- Job: hold an engraving diamond in a machine that presses it down by a spring and lifts it by a finger.
- Datum: the diamond's axis and point; x right, heights up from the point, in mm.
- Diamond: shank 3.175 × 38, changed from below without touching the spring.
- Rail carriage: vertical face at x −13, M3 threads 15 apart across and 10 apart in height, centred on height 45.
- Spring: 4.8 diameter, axis at x −8, from height 37.5 to 65.5. A 6 mm adjusting screw follows it down from above.
- Finger: bolted to a flat 10.5 in front of the axis, M3 at heights 45 and 56.
- Fixed stops: a lug above height 67.5, and a toe below 22.5 that reaches to x −8. Travel is 4.5 each way.
- Loads: 12 N up and 5 N sideways at the point.

One is needed a year.

The diamond's own shank is the thinnest thing in the load path, so it should stick out little. The block can't go lower than the toe allows, but a nose of 8 mm diameter can pass beside the toe. It grips the shank down to height 18, where 5 N bends it by 0.01 mm. Without the nose the shank would stick out 27 mm and give 0.03.

The holder is milled from 6061-T6: a block of 17.5 × 21 × 36 mm with the nose below. The shank sits 20 mm deep in a reamed bore. One M3 set screw from the front clamps it, so the spring's setting stays untouched.

The spring stands in a 5.1 mm bore, 25.5 mm deep, which keeps it from buckling. The bore opens to 7 mm at the top for the adjusting screw. Four holes run through the block for the carriage's screws. At 36 mm high, the block has 4.5 mm to each stop.

The part in CadQuery (millimetres):

```python
"""Tool holder. The diamond is pushed home from below and clamped by one set screw.
The origin is not the diamond's point: that lies at x = 38, y = 0, z = -107."""

import cadquery as cq

PITCH = {1.6: 0.35, 2: 0.4, 2.5: 0.45, 3: 0.5, 4: 0.7, 5: 0.8, 6: 1, 8: 1.25, 18: 1}
CORE = {1.6: 1.25, 2: 1.6, 2.5: 2.05, 3: 2.5, 4: 3.3, 5: 4.2, 6: 5, 8: 6.8, 18: 17}
CLEAR = {2: 2.4, 2.5: 2.9, 3: 3.4, 4: 4.5, 5: 5.5}
LEAD_IN = 0.4  # the chamfer at the mouth of each reamed or bored seat
SCREW_Z = 208
TOOL_X = 38
TIP_Z = 101 - SCREW_Z
GUIDE_H = 10
SLIDE_X = (-12, 15)
TIP_D = 3.175
TIP_L = 38
TIP_OUT = 18
TIP_SET_Z = -75
HOLDER_X, HOLDER_W, HOLDER_Z, HOLDER_NOSE_D = (SLIDE_X[1] + GUIDE_H, 42.5), 21, (-80, -44), 8
LIFT_RUNNER_HOLES = (15, 10)
LIFT_Z = sum(HOLDER_Z) / 2
ECCENTRIC = 4
TIP_STROKE = ECCENTRIC + 0.5  # each way to the holder's stops; the cam that lifts the finger moves the holder only 4 each way
LUG_Z = (HOLDER_Z[1] + TIP_STROKE, -31.5)
FINGER_SCREWS = (-62, -51)
SPRING_D = 4.8
SPRING_FITTED = 28
SPRING_X = 30
SPRING_TOP = LUG_Z[0] - 2
ADJUSTER_ROOM = 7


def tip_hole(d, length):
    """A blind reamed hole, upwards from the end of the nose."""
    r, drill_r, depth = d / 2, round(d - 0.2, 1) / 2, length + 0.5
    return (
        cq.Workplane("XZ", origin=(TOOL_X, 0, HOLDER_END))
        .polyline([
            (0, 0), (r + LEAD_IN, 0), (r, LEAD_IN), (r, length),
            (drill_r, length), (drill_r, depth), (0, depth + 0.6 * drill_r),
        ])
        .close()
        .revolve(360, (0, 0, 0), (0, 1, 0))
    )


def tapped_hole(m, length, z):
    """A blind tapped hole, backwards from the front face."""
    r, core_r, depth = m / 2, CORE[m] / 2, length + 3 * PITCH[m]
    return (
        cq.Workplane("XY", origin=(TOOL_X, -HOLDER_W / 2, z))
        .polyline([
            (0, 0), (r, 0), (r, length),
            (core_r, length), (core_r, depth), (0, depth + 0.6 * core_r),
        ])
        .close()
        .revolve(360, (0, 0, 0), (0, 1, 0))
    )


HOLDER_END, SPRING_FOOT = TIP_Z + TIP_OUT, SPRING_TOP - SPRING_FITTED
HOLDER_L = HOLDER_X[1] - HOLDER_X[0]

nose = (
    cq.Workplane("XY", origin=(TOOL_X, 0, HOLDER_END))
    .circle(HOLDER_NOSE_D / 2)
    .extrude(HOLDER_Z[0] - HOLDER_END)
    .faces("<Z").edges().chamfer(LEAD_IN)
)

holder = (
    cq.Workplane("XY", origin=(sum(HOLDER_X) / 2, 0, HOLDER_Z[0]))
    .rect(HOLDER_L, HOLDER_W)
    .extrude(HOLDER_Z[1] - HOLDER_Z[0])
    .union(nose)
)

# runner holes
holder = holder.cut(
    cq.Workplane("YZ", origin=(HOLDER_X[0], 0, LIFT_Z))
    .rarray(*LIFT_RUNNER_HOLES, 2, 2)
    .circle(CLEAR[3] / 2)
    .extrude(HOLDER_L)
)

holder = holder.cut(tip_hole(TIP_D + 0.015, TIP_L - TIP_OUT))  # for a 1/8 inch shank

# spring hole, with room for its adjuster
for d, depth in ((ADJUSTER_ROOM, ADJUSTER_ROOM), (SPRING_D + 0.3, HOLDER_Z[1] - SPRING_FOOT)):
    holder = holder.cut(
        cq.Workplane("XY", origin=(SPRING_X, 0, HOLDER_Z[1])).circle(d / 2).extrude(-depth)
    )

# finger screws and the tip's set screw
for z in FINGER_SCREWS:
    holder = holder.cut(tapped_hole(3, 6.5, z))
holder = holder.cut(
    cq.Workplane("XZ", origin=(TOOL_X, -HOLDER_W / 2, TIP_SET_Z))
    .circle(3 / 2)
    .extrude(-(HOLDER_W / 2 - 1))
)

result = holder
```
